Something has to hang a tilting camera and its servo under a drone's nose, about 10 g in all. Datum: tilt axis; x forward, y left, z up.

- Four rubber dampers at (−18.5, ±7) and (−4.5, ±7), necks 6.2 across between lips at z 9.5 and 10.9. The nose is at z 13.7, with a hole for plugs at (−11.5, −10.4); two leads go up there with their plugs on: the servo's, 1.2 thick with a plug of 6 × 2.9, and the camera's, with one of 4.8 × 1.8.
- Servo: x −25.5 to −9.5, z ±4.15, y −7 to 10, put in from the left. Its output at x −13.5 drives the camera by gears 13.5 apart, 15 mN m at most; that distance must hold. Its lead leaves at the right end.
- Camera: 19.6 wide, sweeps 7.8 behind the axis. Its right trunnion, 4.6 across, runs from y −8.9 to −12.6, and a 1 mm lead comes out of its end.
- A left side plate at y 13.1, with 1.4 × 4 screws at (−23.7, ±6.6) and (1, 11.4). It carries the camera's left bearing, and is centred by two collars round the screws at x −23.7, 3.35 in bore and 1.4 deep, which reach in from y 13.1.

A guard limits width to y ±17.5, and the body's front wall stands behind at x −27.8. 50,000 a year.

Nearly everything here points sideways: servo, trunnion and screws. So the bracket is an ABS moulding pulled across the aircraft, and only the plate's top and its holes need a slide.

The top plate is 1.4 thick at the right cheek and thins to 1.1 at the left, for draft. Its four 6.2 holes button onto the dampers, and a slot of 6.4 × 3.6 passes the plugs one by one. The servo's must go first: its lead leaves 2.4 for the camera's plug of 1.8, but the camera's lead would leave only 2.6 for the servo's of 2.9.

The servo slides into a socket, whose walls thin from 1.4 to about 1 at the mouth, up to two ribs at y −7. Moulded pockets taper, so six crush ribs grip the case right up to the mouth and keep the gears 13.5 apart. They bite 0.16 a side at the servo's right end and 0.1 at the mouth. With socket and case each 0.05 off, 0.05 a side is left there; a bite of 0.02 would leave the case 0.06 loose. The ribs taper by only 0.25°, because at the socket's 0.55° they would bite 0.24 at the right end. The socket's front wall ends at about x −8.2, clear of the camera's sweep.

The right trunnion runs in a tube under a round cap, with about 0.2 of play. The tube is slit so that the lead can get out sideways. Two posts, 3.2 across at their ends, and an ear on the plate take the side plate's screws.

CAD program (build123d, mm):

```python
"""Camera bracket. The right cheek, the plate that hangs on the dampers, and the servo's socket.

Drawn in the aircraft's coordinates: the tilt axis lies at x 64, z 27.5."""

import math
from build123d import *

WALL = 1.2
DRAFT = 0.7
SMALL_SCREW = (1.4, 4, 1.1, 1.6, 2.7, 1.15)
CAMERA_X = 64
CAMERA_Z = 27.5
CAMERA_W = 19.6
CHEEK_Y, CAP_D, CAP_Y = 13.1, 16, 17
TRUNNION_D = 4.6
TRUNNION_PLAY = 0.2
CRUSH = 0.1  # the ribs' bite a side at the socket's mouth
GEAR_M = 0.5
GEAR_TEETH = 27
SERVO_X = CAMERA_X - GEAR_M * GEAR_TEETH
SERVO = (SERVO_X - 12, SERVO_X + 4, 8.3, -7, 10)  # from x, to x, height, from y, to y
PLATE_Z, PLATE_X = 38.4, (37, 67)
CHEEK_EAR, CHEEK_POST = (65, PLATE_Z + 0.5), 3.2
CHEEK_SCREWS = [(40.3, CAMERA_Z + 6.6), (40.3, CAMERA_Z - 6.6), CHEEK_EAR]
DAMPERS = [(x, y) for x in (45.5, 59.5) for y in (7, -7)]
DAMPER_CUP = 6.2
CAMERA_PASS, PLUG_PASS = (52.5, -10.4), (6.4, 3.6)  # lets a JST SH plug of four pins through


def tan(degrees):
    return math.tan(math.radians(degrees))


def rect(x0, x1, y0, y1, r=0):
    return [(x1, y0, r), (x1, y1, r), (x0, y1, r), (x0, y0, r)]


def pad(x, y, length, width, r=0):
    return rect(x - length / 2, x + length / 2, y - width / 2, y + width / 2, r)


def outline(corners, z=0, inset=0):
    """The wire through anticlockwise corners (x, y, radius), moved in by inset."""
    points, bends = [Vector(x, y, z) for x, y, _ in corners], []
    for k, p in enumerate(points):
        a, b = (p - points[k - 1]).normalized(), (points[(k + 1) % len(points)] - p).normalized()
        turn = math.atan2(a.cross(b).Z, a.dot(b))
        inward = Vector(-a.Y - b.Y, a.X + b.X).normalized()
        p += inward * (inset / math.cos(turn / 2))
        r = corners[k][2] and max(corners[k][2] - math.copysign(1, turn) * inset, 0.2)
        run = r * math.tan(abs(turn) / 2)
        bends.append((p - a * run, p + inward * math.copysign(r / math.cos(turn / 2) - r, turn), p + b * run) if r else (p,))
    edges = []
    for k, bend in enumerate(bends):
        edges += [Edge.make_three_point_arc(*bend)] if len(bend) > 1 else []
        edges.append(Edge.make_line(bend[-1], bends[(k + 1) % len(bends)][0]))
    return Wire(edges)


def tiers(*levels, edge=0):
    """A ruled solid through levels (corners, z, inset); edge rounds the rim of the last."""
    solid = Solid.make_loft([outline(*level) for level in levels], ruled=True)
    if edge:
        rim = [e for e in solid.edges() if all(abs(v.Z - levels[-1][1]) < 1e-4 for v in e.vertices())]
        solid = solid.fillet(edge, rim)
    return solid


def prism(corners, z0, z1, draft=DRAFT, inset=0, edge=0):
    """An outline drawn from z0 to z1, narrowing by its draft."""
    return tiers((corners, z0, inset), (corners, z1, inset + abs(z1 - z0) * tan(draft)), edge=edge)


def post(x, y, z0, z1, d, draft=DRAFT):
    """A round boss or core pin, d across at z0, narrowing toward z1."""
    plane = Plane((x, y, z0), x_dir=(0.6, 0.8, 0), z_dir=(0, 0, math.copysign(1, z1 - z0)))
    height = abs(z1 - z0)
    return Solid.make_cone(d / 2, d / 2 - height * tan(draft), height, plane) if draft else Solid.make_cylinder(d / 2, height, plane)


def side_block(points, y0, y1):
    """A side view (x, z) drawn straight across from y0 to y1."""
    return Solid.extrude(Face(Wire.make_polygon([(x, y0, z) for x, z in points])), (0, y1 - y0, 0))


def turned(profile):
    """A half section (r, z) revolved about z."""
    return Solid.revolve(Face(Wire.make_polygon([(r, 0, z) for r, z in profile])), 360, Axis.Z)


def cut(*tools):
    add(list(tools), mode=Mode.SUBTRACT)


def across(solid):
    """Drawn as (x, z) and raised along -y."""
    return Plane.XZ * solid


def rod(x, z, y0, y1, d, draft=0):
    return across(post(x, z, -y0, -y1, d, draft))


CHEEK = [(CAMERA_X, CAMERA_Z - 7.6, 0), (PLATE_X[1], CAMERA_Z, 0), (PLATE_X[1], PLATE_Z, 0), (PLATE_X[0], PLATE_Z, 0), (PLATE_X[0], CAMERA_Z - 9.5, 2.5), (44, CAMERA_Z - 9.5, 3), (48, CAMERA_Z - 7.6, 3)]


def cap(side, wall=0):
    """The round cap over a trunnion, or with a wall its hollow."""
    return across(prism(pad(CAMERA_X, CAMERA_Z, CAP_D + 0.02, CAP_D + 0.02, CAP_D / 2), -side * (CHEEK_Y - wall), -side * (CAP_Y - wall), draft=1, inset=wall, edge=0 if wall else 1))


def cheek(side):
    return across(prism(CHEEK, -side * CHEEK_Y, -side * (CHEEK_Y + WALL), 0))


def plate_holes():
    return [*(post(x, y, PLATE_Z + 1, PLATE_Z - 1.6, DAMPER_CUP, 0) for x, y in DAMPERS), prism(pad(*CAMERA_PASS, *PLUG_PASS, 1), PLATE_Z + 1, PLATE_Z - 1.6, 0)]


def cheek_pilots():
    return [rod(x, z, CHEEK_Y, CHEEK_Y + WALL - SMALL_SCREW[1] - 0.7, SMALL_SCREW[2]) for x, z in CHEEK_SCREWS]


x0, x1, high, low_y, top_y = SERVO
socket = rect(x0, x1, CAMERA_Z - high / 2, CAMERA_Z + high / 2)
with BuildPart() as bracket:
    add([cheek(-1), cap(-1)])
    cut(cap(-1, WALL))
    add(across(tiers((rect(*PLATE_X, PLATE_Z - 1.4, PLATE_Z), CHEEK_Y, 0), (rect(PLATE_X[0] + 0.3, PLATE_X[1] - 0.3, PLATE_Z - 1.12, PLATE_Z), -CHEEK_Y, 0))))
    add(across(prism(socket, CHEEK_Y, 1.5 - top_y, 0.55, inset=-1.35)))
    add([rod(x, z, CHEEK_Y, -CHEEK_Y, CHEEK_POST, -0.55) for x, z in CHEEK_SCREWS[:2]])
    ear = [(-1.68, -0.8), (1.68, -0.8), (1.62, 0.9), (0.9, 1.6), (-0.9, 1.6), (-1.62, 0.9)]
    add(side_block([(CHEEK_EAR[0] + x, CHEEK_EAR[1] + z) for x, z in ear], CHEEK_Y - 4.7, CHEEK_Y))
    cut(across(prism(socket, CHEEK_Y, -top_y, -0.55, inset=0.02)), across(prism(rect(SERVO_X - 2.5, SERVO_X + 2.5, CAMERA_Z, CAMERA_Z + 7), CHEEK_Y, -top_y, -0.55)))
    add([across(prism(pad(x, CAMERA_Z, 1.1, high + 1), CHEEK_Y, -low_y, 0.6)) for x in (x0 + 3, x0 + 7.5)])
    # crush ribs hold the servo up to the socket's mouth, and with it the gears' centre distance; they taper less than the socket
    mouth, reach = CHEEK_Y + top_y - 1.5, 0.4 - CRUSH
    rib = turned([(0, 0), (0.4 + (mouth - 1) * tan(0.25), 0), (0.4, mouth - 1), (0.2, mouth), (0, mouth)])
    ribs = [(x0 - reach, 0), (x1 + reach, 0), *((x, side * (high / 2 + reach)) for x in (x0 + 5.2, x1 - 1) for side in (1, -1))]
    add([Location((x, -CHEEK_Y, CAMERA_Z + z), (-90, 0, 0)) * rib for x, z in ribs])
    # the bearing of the right trunnion, slit for the video lead
    add(rod(CAMERA_X, CAMERA_Z, WALL / 2 - CAP_Y, -CAMERA_W / 2 - 0.05, TRUNNION_D + 2.4, 0.6))
    cut(rod(CAMERA_X, CAMERA_Z, WALL - CAP_Y, -9, TRUNNION_D + TRUNNION_PLAY - 0.06, -0.6), across(Location((CAMERA_X, CAMERA_Z, 0), (0, 0, 150)) * prism(rect(1, 4.2, -0.8, 0.8), CAP_Y - WALL, 9, -0.6)))
    cut(*plate_holes(), *cheek_pilots())

result = bracket.part
```
